This panel closes the back of the robot's base; 60 a year. Seen from outside, x is to the right from the middle and z up from the lower edge. It fills the space between side panels at x = ±153.2, up to z = 137. Two stays with M4 threads at (±105, 126) end 3 mm inside the outer plane. Two 20 mm ABS blocks hold its foot: they are bonded to its inner face at x = ±125, from z = 6 to 26, and screwed to the base plate.

The battery, 150 wide, slides out through it between z = 13 and 123, once a bar 162 long has come out the same way. A 194 × 122 cover closes the opening, with M4 holes at (±89.5, 31) and (±89.5, 111).

It also carries a breaker with an M12 neck at (128, 79), an M22 key switch at (−128, 87) with a 3 mm lug reaching 12.7 up, and an M19 charging socket at (−128, 44). At full stroke the bumper's pads hit it at (±110, 3), where the base plate's edge lies 0.5 mm behind.

The battery and its bar set the opening: 164 × 116 mm, from z = 10 to 126. That leaves strips only 10 mm high below and 11 above. In ABS, with about a thirtieth of aluminium's stiffness, they would be limp, and staff turn a key and pull a plug here every day. So the panel is 5052 sheet, 3 mm thick to lie flush on the stays.

It stays flat, so the laser cuts everything in one pass. The width is 305.6 mm, which leaves a 0.4 mm seam at each side.

The cover's screws need thread in a thin sheet, so four 5.4 mm holes take clinch nuts. The key switch's 22.3 mm hole has a notch upward for the lug, so the switch can't turn with its key. When the bumper's pads strike, the bonded blocks beside them take the blow first, and the base plate's edge backs the sheet once it has given 0.5 mm. Paint finishes it, save where the blocks are bonded.

The part in CadQuery (millimetres):

```python
"""Rear panel. Aluminium, and screwed at its top edge too: it carries the battery's hatch, the breaker, the key switch for start and brake release, and the charging socket.
Drawn flat: y is the height over the lower edge, and the outer face is z = 3"""

import cadquery as cq

WALL = 3
BASE_LOW, BASE_TOP, SEAM_X, SEAM = 156, 293, 153, 0.4  # white base panels and their seams
PLATE_T = 5
HATCH, HATCH_WAY, HATCH_LOW, HATCH_SCREW = (194, 122, 2), (164, 116), 166, (89.5, 40)
STAY = (50, 20, 12)
STAY_X = 105
SERVICE_AT = {"breaker": (-128, 235, 12.3), "release": (128, 243, 22.3), "socket": (128, 200, 19.3)}  # x to the left seen from outside, height over the floor, and hole
LOCK_NOTCH = (3.2, 12.95)  # for the lug of the key switch, which can't be turned as a whole
CLEAR = {3: 3.4, 4: 4.5, 5: 5.5, 6: 6.6}
CLINCH_HOLE = 5.4  # for a self-clinching nut M4
CORNERS = [(-1, -1), (-1, 1), (1, -1), (1, 1)]
UPPER_Z = BASE_TOP - PLATE_T


def four(x, y, about=(0, 0)):
    return [(about[0] + sx * x, about[1] + sy * y) for sx, sy in CORNERS]


HATCH_SCREWS = four(*HATCH_SCREW, (0, HATCH_LOW + HATCH[1] / 2))


def make_front_panel():
    return cq.Workplane("XY").box(2 * SEAM_X - SEAM, BASE_TOP - BASE_LOW, WALL, centered=(True, False, False))


hatch_way = (
    cq.Workplane("XY", origin=(0, HATCH_LOW + HATCH_WAY[1] / 2 - BASE_LOW, 0))
    .box(*HATCH_WAY, WALL, centered=(True, True, False))
    .edges("|Z")
    .fillet(3)
)

panel = (
    make_front_panel()
    .cut(hatch_way)
    .pushPoints([(way * STAY_X, UPPER_Z - STAY[2] / 2 - BASE_LOW) for way in (-1, 1)])
    .circle(CLEAR[4] / 2)
    .cutBlind(WALL)
    .pushPoints([(x, z - BASE_LOW) for x, z in HATCH_SCREWS])
    .circle(CLINCH_HOLE / 2)
    .cutBlind(WALL)
)
for x, z, d in SERVICE_AT.values():
    panel = panel.pushPoints([(-x, z - BASE_LOW)]).circle(d / 2).cutBlind(WALL)

x, z, _ = SERVICE_AT["release"]
notch = cq.Workplane("XY", origin=(-x, z - BASE_LOW, 0)).box(*LOCK_NOTCH, WALL, centered=(True, False, False))

result = panel.cut(notch)
```
